Children will force a robot's nodding head by hand. This part joins the head to its servo and must let go before the gears suffer. Heights are along the servo's shaft.

- It turns on a fixed glass-filled nylon trunnion, 11 mm in diameter, from height 13.9 to 16.9.
- The head's frame holds it in a fork 2 mm thick, from height 14.3 to 16.3: a round seat of 7.25 mm radius with a slot 4.1 mm wide to the front, up to 10.8 mm from the axis. The fork is open to the rear, where a rib of the head's back shell, 18.55 mm from the axis, shuts the ring in.
- On the servo's shaft sits a PA6 disc of 8.5 mm radius, at heights 17.2 to 20.2. It has 24 V-notches, 0.85 mm deep, with flanks rising at 40°.
- Normal nodding takes up to 0.06 N·m and mustn't slip. The servo stalls at 0.18 N·m. Slip should come about midway.
- It may stand loaded for months between uses.
- 10,000 a year.

I combine the head's bearing and the clutch's springs in one acetal piece, since acetal slides dry and springs back. The ring has 0.1 mm play all round on the trunnion, and a 4 mm key locks it in the fork.

From a bar at the rear, two leaves run forward past the notched disc, one on each side, so their forces on the shaft cancel. Each is 2.4 mm thick, 3 mm wide and 13 mm long to its nose. A leaf alone gives 2400 × 3 × 2.4³ / (4 × 13³) = 11.3 N/mm, or 0.088 mm per newton. But the bar is 5.5 mm deep and held only at its middle, by a tail 4 mm wide, so it bends too: 15.75² × 7.9 / (2400 × 3 × 5.5³ / 12) = 0.020 mm per newton at the nose. Together that makes 9.3 N/mm. With its slight preload a leaf is lifted 0.65 mm in all when its nose leaves the notch, which takes 6.0 N. With the 40° flanks and a friction of 0.2, the two let go at 2 × 6.0 × 8.5 × tan 51.3° = 127 N·mm, about 0.13 N·m.

The clutch therefore slips close to the 0.12 N·m that lies midway. The bar needs its depth: at 3.5 mm, with leaves 15 mm long, it would add 0.086 mm per newton. The same sums then give 4.5 N/mm, 2.9 N and a slip at about 0.06 N·m, the torque of normal nodding. Either way the rear end lies 18.5 mm from the axis, just ahead of the back shell's rib.

The leaf's root sees about 27 MPa. In a notch the leaves are nearly slack, so they don't creep while the robot stands on a shelf. Ring and leaves lie in opposite mould halves, without slides.

The model, in CadQuery:

```python
"""Clutch ring. Keyed in the head frame, it turns on the bracket's trunnion. Two leaves, of 9.3 N/mm with their bar, hold their noses in the clutch's notches; lifted by 0.65, at 27 MPa, they let go at 0.13 N m.
They drop nearly slack into the next notch, so they don't creep, and after a slip the servo clicks the head home by driving it against its end stops."""

import math
import cadquery as cq

BRACKET_TOP = 13.9
SLEEVE_D = 11
SLEEVE_TOP = 16.9
CLUTCH_R = 8.5
CLUTCH_Z = 17.2
NOTCH_DEEP = 0.85
NOTCH_FLANK = 40
RING_R = 7.2
LEAF_T, LEAF_WIDE, LEAF_LONG, LEAF_BAR, KEY_WIDE, KEY_REACH = 2.4, 3, 13, 5.5, 4, 10.5  # the clutch ring's leaves with their bar, which is deep so that it hardly bends, and its key


def nose_profile(side, apex, tip, root):
    """A V that opens outward along x from apex, cut off at tip and root."""
    slope = 1 / math.tan(math.radians(NOTCH_FLANK))
    tip_y, root_y = (tip - apex) * slope, (root - apex) * slope
    return [(side * tip, -tip_y), (side * root, -root_y), (side * root, root_y), (side * tip, tip_y)]


inner, tail, base = CLUTCH_R + 0.2, LEAF_LONG + LEAF_BAR, BRACKET_TOP + 0.15

ring = (
    cq.Workplane("XY", origin=(0, 0, base))
    .circle(RING_R)
    .extrude(SLEEVE_TOP - base)
    .union(
        cq.Workplane("XY", origin=(0, (KEY_REACH - tail) / 2, base))
        .rect(KEY_WIDE, KEY_REACH + tail)
        .extrude(SLEEVE_TOP - base)
    )
    .cut(
        cq.Workplane("XY", origin=(0, 0, base))
        .circle(SLEEVE_D / 2 + 0.1)
        .extrude(SLEEVE_TOP - base)
    )
)

riser = (
    cq.Workplane("XY", origin=(0, -LEAF_LONG - LEAF_BAR / 2, SLEEVE_TOP))
    .rect(KEY_WIDE, LEAF_BAR)
    .extrude(CLUTCH_Z - SLEEVE_TOP)
)

opening = (
    cq.Workplane("XY", origin=(0, 0, CLUTCH_Z))
    .rect(2 * inner, 2 * LEAF_LONG)
    .extrude(LEAF_WIDE)
    .edges("|Z")
    .fillet(1)
)
leaves = (
    cq.Workplane("XY", origin=(0, (2 - tail) / 2, CLUTCH_Z))
    .rect(2 * (inner + LEAF_T), tail + 2)
    .extrude(LEAF_WIDE)
    .edges("|Z")
    .fillet(1)
    .cut(opening)
)
for side in (1, -1):
    nose = nose_profile(side, CLUTCH_R - NOTCH_DEEP - 0.05, CLUTCH_R - NOTCH_DEEP + 0.2, inner + 0.5)
    leaves = leaves.union(
        cq.Workplane("XY", origin=(0, 0, CLUTCH_Z)).polyline(nose).close().extrude(LEAF_WIDE)
    )

result = ring.union(riser).union(leaves)
```
